- Datum: midway between two M3 threads, 7 mm apart, on the front face of a lift slide's arm. Distances: x to the right as seen from the front, y forward, z up. The arm is 13 mm wide and its top is at z 6.
- Job: carry two sampling needles and a stirrer up and down in an autosampler.
- Needles: 1.59 mm steel tube at x -18.8 and 15, y 6. Each steps 9 mm outward at 45°, with corners at z -1.9 and 7.1 and a bend radius of 5 mm. Each must come out after loosening one screw.
- Stirrer at x -13.4, y 6: 6 mm rod; coupling 8 mm across and 12 mm long with a 0.5 mm washer, top at z 15; motor 12 mm across, its front at z 17.
- Loads: 49 N up one needle; up to 20 N up the rod, which the motor can't take.
- Room: a fixed guide comes up to z -7 at the end of the stroke; fixed lugs beside the arm reach y -3.
- Splashes of acidified water. 250 a year.

A friction clamp on a straight needle would have to hold 49 N on smooth 1.59 mm tube. The needles' sidestep does this better: each lies in a groove of its own shape, and the slanted part carries the push.

The grooves are 1.65 mm wide and 1.55 mm deep. The tube stands 0.04 mm proud, so a small plate under one M3 screw presses on it.

The block is milled from aluminium 6061-T6 and anodised against splashes. A 2 mm deep channel, 13.06 mm wide, fits over the arm and its end rests on the arm's top. That locates the block, and the two screws hold it there against the needles' upward push.

The stirrer's coupling goes in from the front, into a pocket below a 2 mm floor. Its washer bears on that floor, which keeps the rod's 20 N away from the motor above. A set screw holds the motor in its 12 mm seat.

The lower edge is at z -6, 1 mm clear of the guide.

The model, in CadQuery:

```python
"""Needle block. Holds both needles and the stirrer. The brief's datum lies at (0, -30, 164) here, and the front looks to -Y."""

import math
import cadquery as cq


def tan(degrees):
    return math.tan(math.radians(degrees))


def both(half, middle=0):
    return (middle - half, middle + half)


CLEAR = {3: 3.4, 4: 4.5, 5: 5.5, 6: 6.6}
NEEDLE_X = 15
SLIDE_Z = (145, 170)
ARM_HALF = 6.5
ARM_Y = -30
ARM_Z = 164
NEEDLE_Y, NEEDLE_Z = -36, (23.5, 185)
SAMPLE_X, STIR_X = -NEEDLE_X - 3.8, -NEEDLE_X + 1.6  # sampling needle and stirrer share a vial
STIR_D = 6
STIR_SHAFT = 3
NEEDLE_D = 1.59
CRANK_Z, CRANK, CRANK_ANGLE, CRANK_R, NEEDLE_GROOVE = 160, 9, 45, 5, (1.65, 1.55)  # each needle is cranked, and the crank takes its thrust
CRANK_RUN = CRANK_R * tan(CRANK_ANGLE / 2)
CRANK_CORNERS = [(0, CRANK_Z + CRANK_RUN), (-CRANK, CRANK_Z + CRANK_RUN + CRANK / tan(CRANK_ANGLE))]
NEEDLES = [(SAMPLE_X, 0), (NEEDLE_X, 180)]  # place along X, turn about Z
BLOCK_HALF = 31
BLOCK_Y = (-44, -28)
BLOCK_Z = (158, 176)
STIR_MOTOR_Z = 181
THRUST_Z = 179
BLOCK_FACE = NEEDLE_Y + NEEDLE_D / 2 - NEEDLE_GROOVE[1]
NEEDLE_SCREW, ROD_WAY = (-8, 162.5), STIR_D / 2 + 0.5


def block(xs, ys, zs):
    """A box between three pairs of limits."""
    size = [v[1] - v[0] for v in (xs, ys, zs)]
    return cq.Workplane("XY").box(*size, centered=False).translate((xs[0], ys[0], zs[0]))


def needle_path(low):
    """A needle's centre line, from that height upward."""
    (x1, z1), (x2, z2) = CRANK_CORNERS
    dx = CRANK_RUN * math.sin(math.radians(CRANK_ANGLE))
    dz = CRANK_RUN * math.cos(math.radians(CRANK_ANGLE))
    return (
        cq.Workplane("XZ")
        .moveTo(0, low)
        .lineTo(x1, z1 - CRANK_RUN)
        .tangentArcPoint((x1 - dx, z1 + dz), relative=False)
        .lineTo(x2 + dx, z2 - dz)
        .tangentArcPoint((x2, z2 + CRANK_RUN), relative=False)
        .lineTo(x2, NEEDLE_Z[1])
    )


(low, high), (front, back), top = BLOCK_Z, BLOCK_Y, STIR_MOTOR_Z + 12
part = (
    block(both(BLOCK_HALF), (BLOCK_FACE, back), BLOCK_Z)
    .union(block((STIR_X - 8, STIR_X + 12), (BLOCK_FACE, back), (high, top)))
    .union(block((STIR_X - 8, STIR_X + 12), BLOCK_Y, (THRUST_Z, top)))
)

# A channel fits the slide's arm, and its end rests on it.
side = [(ARM_HALF + 1, low), (ARM_HALF + 0.03, low + 1.5), (ARM_HALF + 0.03, SLIDE_Z[1])]
channel = (
    cq.Workplane("XZ", origin=(0, back, 0))
    .polyline(side + [(-x, z) for x, z in reversed(side)])
    .close()
    .extrude(back - ARM_Y)
)
relief = cq.Workplane("XZ", origin=(0, back, SLIDE_Z[1] - 1.6)).slot2D(22, 3.2).extrude(back - ARM_Y)
arm_screws = (
    cq.Workplane("XZ", origin=(0, ARM_Y, ARM_Z))
    .pushPoints([(x, 0) for x in both(3.5)])
    .circle(CLEAR[3] / 2)
    .extrude(10)
)
part = part.cut(channel).cut(relief).cut(arm_screws)

# Each needle lies in a groove of its own shape, under a clamp.
groove = (
    cq.Workplane("XY", origin=(0, 0, low - 2))
    .rect(NEEDLE_GROOVE[0], NEEDLE_D)
    .sweep(needle_path(low - 2))
)
for x, turn in NEEDLES:
    part = part.cut(groove.rotate((0, 0, 0), (0, 0, 1), turn).translate((x, NEEDLE_Y, 0)))
clamp_screws = (
    cq.Workplane("XZ", origin=(0, back, NEEDLE_SCREW[1]))
    .pushPoints([(SAMPLE_X + NEEDLE_SCREW[0], 0), (NEEDLE_X - NEEDLE_SCREW[0], 0)])
    .circle(3 / 2)
    .extrude(10)
)
part = part.cut(clamp_screws)

# The stirrer's coupling bears on the floor of the motor's seat.
seat = cq.Workplane("XY", origin=(STIR_X, NEEDLE_Y, top))
part = (
    part.cut(seat.circle((STIR_SHAFT + 0.5) / 2).extrude(THRUST_Z - top))
    .cut(cq.Workplane("XY", origin=(STIR_X, NEEDLE_Y, top)).circle(12 / 2).extrude(STIR_MOTOR_Z - top))
    .cut(cq.Workplane("YZ", origin=(STIR_X + 12, NEEDLE_Y, STIR_MOTOR_Z + 6)).circle(3 / 2).extrude(-8))
    .cut(block(both(6, STIR_X), (front, NEEDLE_Y + 4.5), (THRUST_Z - 13.5, THRUST_Z)).edges("|Y").fillet(2.6))
    .cut(block(both(ROD_WAY, STIR_X), (front, NEEDLE_Y + ROD_WAY), (low, high)))
)

result = part
```
